A front caster of a powered wheelchair runs on an axle held at one end only, in a 12.3 mm hole through a steel fork leg 9.5 mm thick; the leg's wheel-side face is the datum. The wheel's two 6202 bearings (15 x 35 x 11) lie from 7 to 18 mm and from 35 to 46 mm with a spacer between their inner rings, the wheel's middle is at 38 mm, and the hub cap's inside is at 65 mm. M12 lock nuts 14.4 mm high are used at both ends, with a 2.5 mm washer at the wheel; striking a threshold can push the wheel back with about 4.5 kN, in rain and dirt, and 600 axles are needed yearly.

With one fork leg, the whole load bends the axle. At the journal's root, 7 mm from the leg, 4,500 N × 31 mm on a 15 mm diameter gives about 420 MPa. Mild steel would bend, so the axle is turned from 42CrMo4, quenched and tempered to a yield strength of at least 750 MPa; soft-annealed bar could bend too. In a sharp corner between journal and collar, repeated blows could start a crack. That corner therefore has a 0.5 mm fillet, which clears the bearing's 0.6 mm edge, and the thread relief's corner at the collar has one of 0.8 mm, which lies inside the leg's hole.

A 20 mm collar, 7 mm long, seats on the leg and sets the first bearing's place. The nut behind the leg pulls it tight. Against 171 N m on the collar's 10 mm radius, a clamp force of 17 kN would only just keep the axle from tipping over the collar's edge. To keep it from slipping in its hole under 4.5 kN, at a friction of 0.15, takes 30 kN. The nut is therefore tightened with 80 N m beyond its own drag, which gives about 33 kN, or 480 MPa in the 9.4 mm thread relief. At the full blow one side of the collar still lifts slightly; only about 50 kN would keep its whole face down.

An axle that is round all over would turn with the lock nut. The collar therefore has two flats 17 mm apart for a spanner, which holds it before the wheel goes on. They run from 2 to 7 mm off the leg, so that the collar's seat stays whole, and between them the first bearing still rests on the collar's full width.

The journal ends at 44 mm, 2 mm short of the outer bearing's face. The washer therefore clamps both inner rings and the spacer, and doesn't stop on the shaft. The outer thread ends at 64 mm, inside the cap.

CAD program (CadQuery, mm):

```python
"""Stub axle."""

import cadquery as cq

BEARING_GAP = 17
CASTER_HUB_END, JOURNAL_L = -31, 2 * 11 + BEARING_GAP - 2
LEG_X = 38
AXLE_STUD = 26
AXLE_COLLAR_D = 20
RELIEF_FILLET, JOURNAL_FILLET = 0.8, 0.5  # at the collar's two faces; the bearing's edge allows 0.6 at the journal
FLATS, FLATS_START = 17, 2  # for a spanner; the collar's seat on the leg stays whole

collar = LEG_X + CASTER_HUB_END
journal = collar + JOURNAL_L

# from the fork's leg: M12, collar, journal for two 6202 and their spacer, M12
axle = (
    cq.Workplane("XZ")
    .polyline([
        (0, -AXLE_STUD), (6 - 1.2, -AXLE_STUD), (6, -AXLE_STUD + 1.2), (6, -3), (4.7, -3), (4.7, 0),
        (AXLE_COLLAR_D / 2, 0), (AXLE_COLLAR_D / 2, collar),
        (7.5, collar), (7.5, journal - 0.6), (7.5 - 0.6, journal),
        (4.7, journal), (4.7, journal + 3), (6, journal + 3),
        (6, journal + 20 - 1.2), (6 - 1.2, journal + 20), (0, journal + 20),
    ])
    .close()
    .revolve(360, (0, 0, 0), (0, 1, 0))
)
for z, radius in ((0, RELIEF_FILLET), (collar, JOURNAL_FILLET)):
    axle = (
        axle.edges("%CIRCLE")
        .filter(lambda e: abs(e.Center().z - z) < 0.1)
        .sort(lambda e: e.radius())[0]
        .fillet(radius)
    )

# the flats are open toward the wheel
flat_x = (FLATS + AXLE_COLLAR_D) / 2
flats = (
    cq.Workplane("XY", origin=(0, 0, FLATS_START))
    .pushPoints([(flat_x, 0), (-flat_x, 0)])
    .box(AXLE_COLLAR_D, AXLE_COLLAR_D, collar - FLATS_START, centered=(True, True, False))
)

result = axle.cut(flats)
```
